When a motor's rotor is built by hand, 26 magnets with alternating poles pull at each other and slide out of place. A spacer, which stays in the rotor, has to keep them evenly apart while their glue sets. It sits in a steel ring of 38 mm bore, against a flat face that is the datum. The magnets are 3.2 mm wide and 15 long, start 0.8 from that face, and fill radii 17.75 to 18.97. A fixed core of 17.5 mm radius stands inside them. The shop's moulds open in one straight pull; 2,000 spacers are needed a year.

A rib between each two magnets sets the spacing over their whole length, and a ring 0.8 mm thick joins the ribs and gives the magnets their end stop. With the ribs free at the other end, the part leaves a plain two-part mould along the axis, and the magnets slide in the same way.

At the ring the slots are 3.28 mm wide, 0.04 a side over the magnet. Half a degree of draft opens that to 0.18 near the tips, which the glue must fill. The tips are pointed over the last 0.6 mm to lead each magnet in. The bore of 35.6 mm keeps the ribs just behind the magnets' faces and 0.3 from the core; the outside, 37.84, drops into the steel ring with 0.08 a side. The ribs are only about 1 mm thick, so the material is PA6-GF30 for stiffness.

The part in FreeCAD (millimetres):

```python
"""Magnet cage. A ring with a rib between each two magnets over their whole length; the pointed ribs lead them in. z = 0 at the flat face that the ring lies against."""

import FreeCAD as App
import Part
from FreeCAD import Vector

SHEETS = 75
SHEET_T = 0.2
STACK_L = SHEETS * SHEET_T
POLES = 26
CAGE_D, CAGE_BORE, CAGE_T, CAGE_SLOT_W, RIB_TIP, RIB_TIP_L = 37.84, 35.6, 0.8, 3.28, 0.15, 0.6
CAGE_DRAFT = 0.14  # a side, over the ribs' length: half a degree

height = CAGE_T + STACK_L
flank = [(CAGE_SLOT_W / 2, CAGE_T), (CAGE_SLOT_W / 2 + CAGE_DRAFT, height - RIB_TIP_L), (CAGE_SLOT_W / 2 + CAGE_DRAFT + RIB_TIP, height)]
outline = flank + [(-y, z) for y, z in flank[::-1]]
points = [Vector(CAGE_BORE / 2 - 1, y, z) for y, z in outline]
slot = Part.Face(Part.makePolygon(points + points[:1])).extrude(Vector(3, 0, 0))

cage = Part.makeCone(CAGE_D / 2, CAGE_D / 2 - CAGE_DRAFT, height)
cage = cage.cut(Part.makeCone(CAGE_BORE / 2, CAGE_BORE / 2 + CAGE_DRAFT, height))
cage = cage.cut([slot.rotated(Vector(0, 0, 0), Vector(0, 0, 1), i * 360 / POLES) for i in range(POLES)])

result = cage.removeSplitter()
Part.show(result)
```
